- Turning core of a small key lock in a handle; 50,000 a year. Casting dies may have two slides.
- Datum: plug axis, y up, z outward from the door's face; mm.
- Barrel: bore 12 from z 6.3 to a shoulder at −8.4, then 9.4 to −15.8; front recess 15.4 across, floor z 6.3.
- Key: 2×6.7, 21.2 long from a 9.4-wide shoulder at z 8.65; groove on its right, y 0.6. Torque 0.5 N m.
- Five wafers, 4.8×0.8, at z 2.35 and every 2.2 behind; they move 1.2 up, 1.5 down. Side tabs to x ±4, alternating; springs 1.5 across at x ±3.3.
- Shutter: 2.8×11.8×1.5, slides 2.25 left; spring 1.5 across.
- Cap: 0.25 sheet, 15 outside, front z 10.5, hollow R4.7, 1.2 deep; must not rotate.
- Tongue: 2 thick, 5 square hole, front z −16, M3×5 screw; 245 N at 8 off-axis.

Five slots, spring pockets, a keyway and a shutter pocket would be slow to cut, so the plug is a zinc die casting, nickel plated. The die's halves form the wafer slots and spring pockets. One slide makes the keyway and front pocket, the other the screw hole, which is then tapped.

The body is 11.9 mm across. Its step at z −8.3 rests on the barrel's shoulder and takes both the key's push and the tongue's pull.

Wafer slots have 0.18 mm of play and open both ways from the spring seats, where the die's halves meet. After loading, small lugs are staked over the tabs to keep wafers and springs in.

The shutter pocket's floor at z 8.65 also stops the key. A ward in the keyway runs in the key's groove. A notch in the head's rear edge takes the cap's rim and keeps it from turning.

The tail square ends 0.2 mm short of the tongue's back, so the screw clamps the tongue.

The part in CadQuery (millimetres):

```python
"""Plug. Once the wafers are in, a lug is staked over each spring pocket and keeps wafer and spring there."""

import math
import cadquery as cq

DRAFT = 1  # degrees, on cast and moulded walls
CORE_DRAFT = 2
FINE_DRAFT, KEYWAY_DRAFT = 0.6, 0.5  # on faces that guide
PLAY = 0.1
BARREL_BORE = 12
SQUARE_PLAY = 0.15
CAP_D, CAP_Z = 15, 10.5
CAP_T, CAP_LIP = 0.25, 0.7
SLOT_DOWN = 6.2
HOLLOW_R = 4.7
HOLLOW_DEPTH = 1.2
FACE_Z, HEAD_R, HEAD_Z = CAP_Z - CAP_T, CAP_D / 2 - CAP_T, 7
INDEX_W, INDEX_H = 2, 0.5  # notch in the plug's head, which keeps the cap's slot in line with the keyway
PLUG_D, STEP_Z, TAIL_D, TONGUE_Z, TAIL_AF = BARREL_BORE - PLAY, -8.3, 9, -16, 5
TAIL_THREAD = 3
TAIL_DRILL = 2.5
TAIL_TAP = 5.1
TAIL_DEPTH = 6.1
TONGUE_T = 2
TAIL_END = TONGUE_Z - TONGUE_T + 2 * PLAY
SHUTTER_W, SHUTTER_L, SHUTTER_T, SHUTTER_TRAVEL, SHUTTER_SEAT = 2.8, 11.8, 1.5, 2.25, -6.6  # under the cap
SHUTTER_X, SHUTTER_Y = -0.25, SHUTTER_L / 2 - SLOT_DOWN - PLAY
POCKET_Z = FACE_Z - SHUTTER_T - PLAY  # floor of the shutter's pocket, on which the key's shoulder stops
WAFER_T = 0.8
WAFER_W = 4.8
WAFER_PLAY = 0.18
RISE = 1.2
TAB_X, TAB_Y, TAB_H = 4, 1.2, 1.2
STAKE_X, STAKE_W, STAKE_T = 3.3, 1.2, 0.5  # lugs over the wafers' tabs
SPRING_D = 1.5
SPRING_X = 3.3
SPRING_SEAT = -3.2
SHUTTER_SPRING_L = SHUTTER_X - SHUTTER_W / 2 - SHUTTER_SEAT
BLADE_L = 21.2
BLADE_H = 6.7
BLADE_T = 2
CODE = (1, 2, 1, 0, 0)
CUT_FIRST = 6.3
CUT_PITCH = 2.2
CUT_XS = [CUT_FIRST + i * CUT_PITCH for i in range(len(CODE))]
WAFER_ZS = [POCKET_Z - x for x in CUT_XS]
SPRING_SEATS = [((-1) ** i * SPRING_X, SPRING_SEAT, z) for i, z in enumerate(WAFER_ZS)]  # left and right in turn
NOSE_Y = BLADE_H / 8
WARD_Y = 0.6


def turned(profile):
    """The solid that (radius, z) points sweep about an axis square to the door."""
    return cq.Workplane("XZ").polyline(profile).close().revolve(360, (0, 0, 0), (0, 1, 0))


def peg(d, z0, z1, draft=0):
    """A round of diameter d at z0 that narrows toward z1."""
    return turned([(0, z0), (d / 2, z0), (d / 2 - abs(z1 - z0) * math.tan(math.radians(draft)), z1), (0, z1)])


def drafted(plane, w, h, length, draft):
    """A bar, w by h on the workplane, that narrows along its length, or widens if the draft is negative."""
    loss = 2 * abs(length) * math.tan(math.radians(draft))
    return plane.rect(w, h).workplane(offset=length).rect(w - loss, h - loss).loft(ruled=True)


def tapped_hole(thread, drill, z, thread_depth, depth):
    """A blind hole from the back at z, with the drill's point."""
    return turned([(0, z), (thread / 2, z), (thread / 2, z + thread_depth), (drill / 2, z + thread_depth), (drill / 2, z + depth), (0, z + depth + 0.3 * drill)])


def tail_core():
    return peg(TAIL_DRILL - 0.2, TAIL_END, TAIL_END + 3.5, CORE_DRAFT)


def index_notch():
    return drafted(cq.Workplane("XZ", origin=(0, HEAD_R, HEAD_Z)), INDEX_W, 2 * INDEX_H, CAP_LIP, CORE_DRAFT)


def tongue():
    """The square end of the tail, with rounded corners."""
    length = TONGUE_Z - TAIL_END
    inset = length * math.tan(math.radians(DRAFT))
    side = TAIL_AF - SQUARE_PLAY
    root = cq.Sketch().rect(side, side).vertices().fillet(0.8)
    end = cq.Sketch().rect(side - 2 * inset, side - 2 * inset).vertices().fillet(0.8 - inset)
    return (
        cq.Workplane("XY", origin=(0, 0, TONGUE_Z))
        .placeSketch(root, end.moved(cq.Location(cq.Vector(0, 0, -length))))
        .loft(ruled=True)
    )


def plug_casting():
    plug = (
        turned([(0, FACE_Z), (HEAD_R - 0.4, FACE_Z), (HEAD_R, FACE_Z - 0.4), (HEAD_R, HEAD_Z + 0.05), (PLUG_D / 2, HEAD_Z), (PLUG_D / 2, STEP_Z + 0.05),
                (TAIL_D / 2, STEP_Z), (TAIL_D / 2, TONGUE_Z), (0, TONGUE_Z)])
        .union(tongue())
        .cut(plug_front_core())
        .cut(tail_core())
        .cut(index_notch())
    )
    window_z = POCKET_Z - BLADE_L - 0.3
    window_h = STEP_Z - POCKET_Z + BLADE_L + 0.7
    for side in (1, -1):
        for z in WAFER_ZS:  # wafer slots, drafted from the springs' seats, where the die's halves meet
            seat = cq.Workplane("XZ", origin=(0, SPRING_SEAT, z))
            plug = plug.cut(drafted(seat, WAFER_W + WAFER_PLAY, WAFER_T + WAFER_PLAY, side * PLUG_D, -FINE_DRAFT))
        # window for the key's tip, which keeps the keyway's core short
        wall = cq.Workplane("XZ", origin=(0, -side * PLUG_D / 2, window_z + window_h / 2))
        plug = plug.cut(drafted(wall, BLADE_T + 0.45, window_h, -side * PLUG_D / 2, FINE_DRAFT))
    pocket = peg(SPRING_D + 0.6, PLUG_D / 2 - SPRING_SEAT, 0, DRAFT).rotate((0, 0, 0), (1, 0, 0), -90)
    for seat in SPRING_SEATS:  # spring pockets
        plug = plug.cut(pocket.translate(seat))
    return plug


def plug_front_core():
    """Keyway with its ward, and the room of shutter, spring and the cap's hollow."""
    far = SHUTTER_X - SHUTTER_W / 2 - SHUTTER_TRAVEL
    depth = FACE_Z - POCKET_Z
    keyway = drafted(cq.Workplane("XY", origin=(0, 0, FACE_Z)), BLADE_T + 0.5, BLADE_H + 0.45, STEP_Z - FACE_Z, KEYWAY_DRAFT)
    ward = drafted(cq.Workplane("XY", origin=(BLADE_T / 2 + PLAY, WARD_Y, FACE_Z)), 0.6, 0.4, STEP_Z - FACE_Z, -KEYWAY_DRAFT)
    shutter = (
        cq.Workplane("XY", origin=(SHUTTER_X - SHUTTER_TRAVEL / 2, SHUTTER_Y, POCKET_Z))
        .box(SHUTTER_W + SHUTTER_TRAVEL, SHUTTER_L + 2 * PLAY, depth, centered=(True, True, False))
    )
    leg = cq.Workplane("XY", origin=(far, SHUTTER_Y - HEAD_R, POCKET_Z)).box(1.6, HEAD_R, depth, centered=False)
    spring = (
        cq.Workplane("XY", origin=(SHUTTER_SEAT, NOSE_Y, POCKET_Z))
        .box(SHUTTER_SPRING_L, SPRING_D + 2 * PLAY, depth, centered=(False, True, False))
    )
    hollow = peg(2 * HOLLOW_R + 0.8, FACE_Z, FACE_Z - HOLLOW_DEPTH - PLAY, 65)
    return keyway.cut(ward).union(shutter).union(leg).union(spring).union(hollow)


def plug_blank():
    return plug_casting().cut(tapped_hole(TAIL_THREAD, TAIL_DRILL, TAIL_END, TAIL_TAP, TAIL_DEPTH))


stake_l = TAB_X - STAKE_X + 0.3
stakes = (
    cq.Workplane("XY")
    .pushPoints([((-1) ** i * (STAKE_X + stake_l / 2), TAB_Y + TAB_H + RISE, z) for i, z in enumerate(WAFER_ZS)])
    .box(stake_l, STAKE_T, STAKE_W, centered=(True, False, True))
)

result = plug_blank().union(stakes)
```
